- Trim ring at a robot's waist: it hides the edge of the body's steel deck and forms the upper lip of a scanner slot.
- Datum: floor and centre axis; angles anticlockwise from the right, front at 270 degrees.
- Deck: 214 mm radius, top at 339.4 mm, M4 nuts at 202 mm radius, at 60, 120, 240 and 300 degrees, and at 5 and 175 degrees.
- The last two also hold tabs of the front body shell, undersides at 343.9 mm.
- Body shells: their foot, 436 x 422 mm, starts at 342.4 mm.
- A 10 mm hexagon stud rises through at 139 mm right, 154 mm forward.
- The scanner needs all space below 319 mm.
- Stay within 230 mm radius.
- Load: only knocks from luggage. 2,000 a year.

Nothing heavy rests on this ring, so appearance and fit decide. It is moulded in ABS, white throughout, so scratches don't show another colour.

A 3 mm flange lies on the deck, from 196 mm radius outward, and fills the height up to the body shells. Outside the deck the wall turns down in a rounded shoulder to 224 mm radius and ends at 319 mm. That covers the deck's edge and stops just at the scanner's limit. The section opens downward and narrows upward, so a plain two-part mould releases it.

Four 5.5 mm holes hold the collar by itself, so it stays on when the front shell comes off. At 5 and 175 degrees, pads 1.5 mm high lift the shell's tabs to their level.

The hole round the stud is 13 mm. The hexagon measures 11.5 mm over its corners, so a centred collar doesn't touch it or push the stud out of place.

The model, in OpenSCAD:

```openscad
// Collar.

$fn = 96;

PLATE_T = 6.35;
DECK_T = 3.04;
WALL = 3;
CLEAR = 5.5;  // M5, ISO 273 medium

CASTOR_H = 85;
POST_L = 137;
WAIST_L = 105;
CHASSIS_TOP = CASTOR_H + PLATE_T;
DECK_Z = CHASSIS_TOP + POST_L;
DECK_TOP = DECK_Z + DECK_T;
BODY_DECK_Z = DECK_TOP + WAIST_L;
BODY_DECK_TOP = BODY_DECK_Z + DECK_T;
COLLAR_SCREWS = [for (angle = [60, 120, 240, 300]) polar(202, angle)];
FOOT_SCREWS = [for (angle = [175, 5]) polar(202, angle)];  // the foot screws hold the front shell too
COLLAR_R = 224;
COLLAR_Z = 319;
COLLAR_IN_R = 196;
BODY_Z = BODY_DECK_TOP + WALL;
BODY_R = 218;
FOOT_PAD = 1.5;
PIVOT = [139, -154];
STUD_AF = 10;
eps = 0.01;

function polar(r, angle) = r * [cos(angle), sin(angle)];

function xy(p) = [p[0], p[1]];

// The arc of radius r that rounds corner p between its neighbours a and b.
function fillet(a, p, b, r, steps = 16) =
    let (
        u = (a - p) / norm(a - p),
        v = (b - p) / norm(b - p),
        half = acos(u * v) / 2,
        centre = p + (u + v) / norm(u + v) * r / sin(half),
        start = p + u * r / tan(half) - centre,
        from = atan2(start[1], start[0]),
        sweep = -sign(cross(u, v)) * (180 - 2 * half)
    )
    [for (i = [0 : steps]) centre + polar(r, from + sweep * i / steps)];

// A flat face through corners [x, y] or [x, y, radius].
module outline(points) {
    n = len(points);
    polygon([
        for (i = [0 : n - 1])
            let (p = points[i])
            each len(p) > 2
                ? fillet(xy(points[(i + n - 1) % n]), xy(p), xy(points[(i + 1) % n]), p[2])
                : [p]
    ]);
}

// A profile of [radius, height] corners turned about z.
module ring(profile) {
    rotate_extrude($fn = 360) outline(profile);
}

// A hole down through the flange and any pad on it.
module hole(at, r) {
    translate([at[0], at[1], BODY_Z - WALL - 1])
        cylinder(r = r, h = WALL + 1 + FOOT_PAD + 1);
}

difference() {
    union() {
        ring([
            [COLLAR_R, COLLAR_Z],
            [COLLAR_R - 0.5, BODY_Z - 8, 10],
            [BODY_R + 1.5, BODY_Z, 2],
            [COLLAR_IN_R, BODY_Z],
            [COLLAR_IN_R, BODY_DECK_TOP],
            [BODY_R, BODY_DECK_TOP],
            [COLLAR_R - WALL - 0.5, BODY_Z - 9, 7],
            [COLLAR_R - WALL, COLLAR_Z]
        ]);
        for (p = FOOT_SCREWS)  // pads under the front shell's tabs
            translate([p[0], p[1], BODY_Z - eps])
                cylinder(r = 4.5, h = FOOT_PAD + eps);
    }
    for (p = concat(COLLAR_SCREWS, FOOT_SCREWS))
        hole(p, CLEAR / 2);
    hole(PIVOT, STUD_AF / 2 + 1.5);  // round the door's stud
}
```
